- Links the two halves of a prosthetic knee at the back, and takes the load when the wearer kneels. 200 a year.
- Datum: upper pivot; z down along the link, x toward the front, leg straight.
- Lower pivot at z = 68. Ground pins of 9.94 mm, each with a groove round its middle for a set screw, must turn with the link.
- It runs between washers 12.4 mm apart.
- Straight leg: a stop meets its front face at z = 23, x = 5.5, with 1.5 kN.
- Fully bent: its back face, 5.5 mm behind the pivot line, lies on a flat land from z = 24 to 39. The lower pivot then gets 3.9 kN across the link and 3.5 kN along it.
- A friction shoe rubs the front of the upper eye, 10.5 mm from the pivot.
- A spring plunger on a line 17 mm in front of the pivots, its tip at z = 70, must be pushed down as the knee bends.
- Sweat, grease.

Kneeling decides the steel. Past the land's end, 3.9 kN acts on a 29 mm arm. The two faces fix the width at 11 mm, and the washers allow 12 mm of thickness. That is 470 MPa in bending and about 500 MPa with the load along the link, too near the limit of aluminium. I mill it from stainless 420, harden and temper it to 32 HRC, and grind the eyes.

The eyes have 10.5 mm radius, the upper one a smooth round for the shoe. Their bores are 9.92 mm, a 0.02 mm press on the pins. A tapped M4 hole from the back of each eye takes a set screw, so a pin cannot wander even if the press loosens.

A lobe of 5 mm radius reaches forward to the plunger's line. Its round tip rolls and slides on the plunger as the link rocks. Hollows of 6 mm radius lead from the eyes into the shank, to keep sharp corners out of the bent section.

The part in OpenSCAD (millimetres):

```openscad
// Rear link. Here the upper pivot is at (17, -12), x points to the back, y up, and z across the knee from one side face.

$fn = 96;
eps = 0.01;

UPPER_REAR = [17, -12];
LOWER_REAR = [17, -80];
PIN_D = 10;
PIN_PLAY = 0.06;
PIN_PRESS = 0.02;
REAR_LINK_T = 12;
REAR_LINK_W = 11;
REAR_EYE_R = 10.5;
LOBE = [0, -77];
LOBE_R = 5;

function turn(a) = a - 360 * floor(a / 360);

// The direction of the line that leaves circle a and touches circle b.
function tangent_way(a, b) =
    atan2(b.y - a.y, b.x - a.x) - asin((b[2] - a[2]) / norm([b.x - a.x, b.y - a.y]));

// The point of circle c where the outline runs along way.
function at(c, way) = [c.x + c[2] * sin(way), c.y - c[2] * cos(way)];

// An area bounded by lines and arcs that run anticlockwise round circles [x, y, radius]; a negative radius is a hollow, 0 a corner.
module outline(circles) {
    n = len(circles);
    ways = [for (k = [0:n - 1]) tangent_way(circles[k], circles[(k + 1) % n])];
    polygon([
        for (k = [0:n - 1])
            let (
                c = circles[k],
                come = ways[(k + n - 1) % n],
                sweep = turn(ways[k] - come) - (c[2] < 0 ? 360 : 0),
                steps = max(1, ceil($fn * abs(sweep) / 360))
            )
            for (i = [0:(c[2] == 0 ? 0 : steps)]) at(c, come + sweep * i / steps)
    ]);
}

function polar(centre, angle, along, aside = 0) = [
    centre.x + along * cos(angle) - aside * sin(angle),
    centre.y + along * sin(angle) + aside * cos(angle)
];

WAIST_R = 6;

// The hollow between a link's eye and its shank, which leaves the eye along way.
function waist(eye, way, eye_r, width, side) =
    let (aside = width / 2 + WAIST_R)
    [each polar(eye, way, sqrt(pow(eye_r + WAIST_R + 0.01, 2) - pow(aside, 2)), side * aside), -WAIST_R];

function rear_waist(eye, way, side) = waist(eye, way, REAR_EYE_R, REAR_LINK_W, side);

module rear_link_outline() {
    outline([
        [each UPPER_REAR, REAR_EYE_R],
        rear_waist(UPPER_REAR, -90, -1),
        [rear_waist(LOWER_REAR, 90, 1).x, LOBE.y + 11, -WAIST_R],
        [each LOBE, LOBE_R],
        [LOBE.x + 3.4, LOBE.y - 8, -3.5],
        [each LOWER_REAR, REAR_EYE_R],
        rear_waist(LOWER_REAR, 90, -1),
        rear_waist(UPPER_REAR, -90, 1)
    ]);
}

REAR_EYE_D = PIN_D - PIN_PLAY - PIN_PRESS;

difference() {
    linear_extrude(REAR_LINK_T)
        rear_link_outline();
    for (eye = [UPPER_REAR, LOWER_REAR])
        translate(eye) {
            translate([0, 0, -eps])
                cylinder(d = REAR_EYE_D, h = REAR_LINK_T + 2 * eps);
            translate([0, 0, REAR_LINK_T / 2])
                rotate([0, 90, 0])
                    cylinder(d = 4, h = 2 * REAR_EYE_R);
        }
}
```
